At each rear corner of our tracked crawler a chassis rail and a drive's mounting plate end side by side with a gap between them. We want a removable tie across the two ends. Measure sideways from the rail's inner face. The rail runs from 0 to 40 and the mounting plate from 146 to 158. Each carries a welded lug, 40 mm high and 10 mm thick, with a tapped M8 hole at half height, at 28 and at 118. All rear faces are flush. A sheet wall stands directly above the lugs' top edge, so don't rise past it. A cross tube further forward carries the drive loads; yours keeps the ends from moving apart and takes knocks. It must serve both the left and the right corner. Salt water, grit, 60 pieces a year.

Both ends lie in one plane, so this is a flat strip: 4 mm S235, laser-cut and painted, held by two M8 bolts with washers.

I make it 158 mm long so that it covers the whole of both ends, from the rail's inner face to the mounting plate's outer one. It is 44 mm high. Its top edge lines up with the lugs, under the wall, and the extra 4 mm hangs below them.

The 9 mm holes are 90 mm apart and sit 2 mm above the strip's middle, at the lugs' half height. They aren't symmetrical end to end, but the strip has no bend or countersink, so turning it over makes the opposite hand. One part number covers both corners. With 4 mm of plate and a 1.6 mm washer, an M8 x 16 bolt uses the lug's full 10 mm of thread.

The part in build123d (millimetres):

```python
"""Corner plate. x runs outward from the strip's middle, which lies 79 from the rail's inner face; y is up.
The X constants count from the crawler's middle, 175 inward of that face."""

from build123d import *

CLEAR = {3: 3.4, 4: 4.5, 5: 5.5, 6: 6.6, 8: 9, 10: 11, 12: 13, 16: 17}
TUBE = 40
DRIVE_RAIL_X = 195
LUG_OFFSET = 8
TIE_X0, TIE_X1, TIE_H, TIE_T = 175, 333, 44, 4
MOTOR_PLATE_X = 321
BASE = (Align.CENTER, Align.CENTER, Align.MIN)


def outline(points, plane=Plane.XY):
    """A closed outline; a third number rounds that corner."""
    area = sum(a[0] * b[1] - b[0] * a[1] for a, b in zip(points, points[1:] + points[:1]))
    with BuildSketch() as sketch:
        Polygon(*[p[:2] for p in points[:: 1 if area > 0 else -1]], align=None)
        for p in points:
            if len(p) > 2 and p[2]:
                fillet(sketch.vertices().sort_by_distance((p[0], p[1], 0))[0], p[2])
    return plane * sketch.sketch


def plate(points, t, holes=()):
    """A flat piece on z = 0 with round holes (x, y, d)."""
    with BuildPart() as part:
        extrude(outline(points), t)
        for x, y, d in holes:
            with Locations((x, y)):
                Cylinder(d / 2, t, align=BASE, mode=Mode.SUBTRACT)
    return part.part


def oblong(w, h, r, x=0, y=0):
    return [(x - w / 2, y - h / 2, r), (x + w / 2, y - h / 2, r), (x + w / 2, y + h / 2, r), (x - w / 2, y + h / 2, r)]


TIE_XS = (DRIVE_RAIL_X + LUG_OFFSET, MOTOR_PLATE_X - TUBE / 2 - LUG_OFFSET)

middle = (TIE_X0 + TIE_X1) / 2

result = plate(oblong(TIE_X1 - TIE_X0, TIE_H, 3), TIE_T, [(x - middle, (TIE_H - TUBE) / 2, CLEAR[8]) for x in TIE_XS])
```
